Filled compacts are carried off the machine by an air slide that hangs out over the deck's edge. Design its front side support, 40 a year; a second support shares the load.

Datum: deck level, at the support's end nearest the rotating table, whose rim passes 8 mm away. Outward from there:
- The deck ends at 140. A frame tube under it, from 90 to 140, blocks screws from below.
- The slide's bed lies 207 up, with 6.6 mm holes at 238 and 351.
- A sheet hood stands over the bed, and its side edge runs from 0 to 370 at the same height. The support should close the hood from below.

This side carries 75 N of weight at about 295 and 62 N of slide thrust, 252 up. Hands and cleaning cloths reach it.

The foot must end before the frame tube, yet the bed lies beyond the deck. So the shape is a bracket: a foot 88 long, and an arm that overhangs to 370 and closes the hood's edge. The arm tapers to 18 at its tip, and a 35 mm radius joins it to the foot.

Tilting about the foot's outer edge: 75 × 0.207 + 62 × 0.252 = 31 N m. The inner M8 screw, 68 mm from that edge, holds it with about 460 N.

Plate of 20 mm in 6061-T6 leaves 6 mm beside the M8 threads at 20 and 66 in the foot, and 7 beside the M6 threads in the top. Only the outline is milled; the faces stay as rolled. Both edges are broken for the hands that pass, and it is painted.

The model, in OpenSCAD:

```openscad
// Front cheek. Drawn from the foot's inner corner.

$fn = 96;
eps = 0.01;

PITCH = [[6, 1], [8, 1.25]];
TAP_DRILL = [[6, 5], [8, 6.8]];

DECK_Z = 775;
HOOD_X = [772, 1142];
HOOD_Z = 982;
HOOD_L = HOOD_X[1] - HOOD_X[0];
CHEEK_T = 20;
CHEEK_FOOT = 88;
CHEEK_SCREWS_X = [20, 66];
BED_SCREWS_X = [1010, 1123];

high = HOOD_Z - DECK_Z;
inner_radius = 35;

module outline() {
    // Rounds only the inner corner, between foot and arm.
    offset(r = -inner_radius) offset(delta = inner_radius)
        polygon([
            [0, 0],
            [CHEEK_FOOT, 0],
            [CHEEK_FOOT, 116],
            [HOOD_L, high - 18],
            [HOOD_L, high],
            [0, high]
        ]);
}

module hole(d, depth) {
    translate([0, 0, -eps])
        cylinder(d = d, h = depth + eps);
}

// Blind threads, drilled three pitches deeper.
module tapped(m, depth) {
    hole(m, depth);
    hole(lookup(m, TAP_DRILL), depth + 3 * lookup(m, PITCH));
}

difference() {
    rotate([90, 0, 0])
        linear_extrude(height = CHEEK_T, center = true)
            outline();

    for (x = CHEEK_SCREWS_X)
        translate([x, 0, 0])
            tapped(8, 22);

    for (x = BED_SCREWS_X)
        translate([x - HOOD_X[0], 0, high])
            rotate([180, 0, 0])
                tapped(6, 16);
}
```
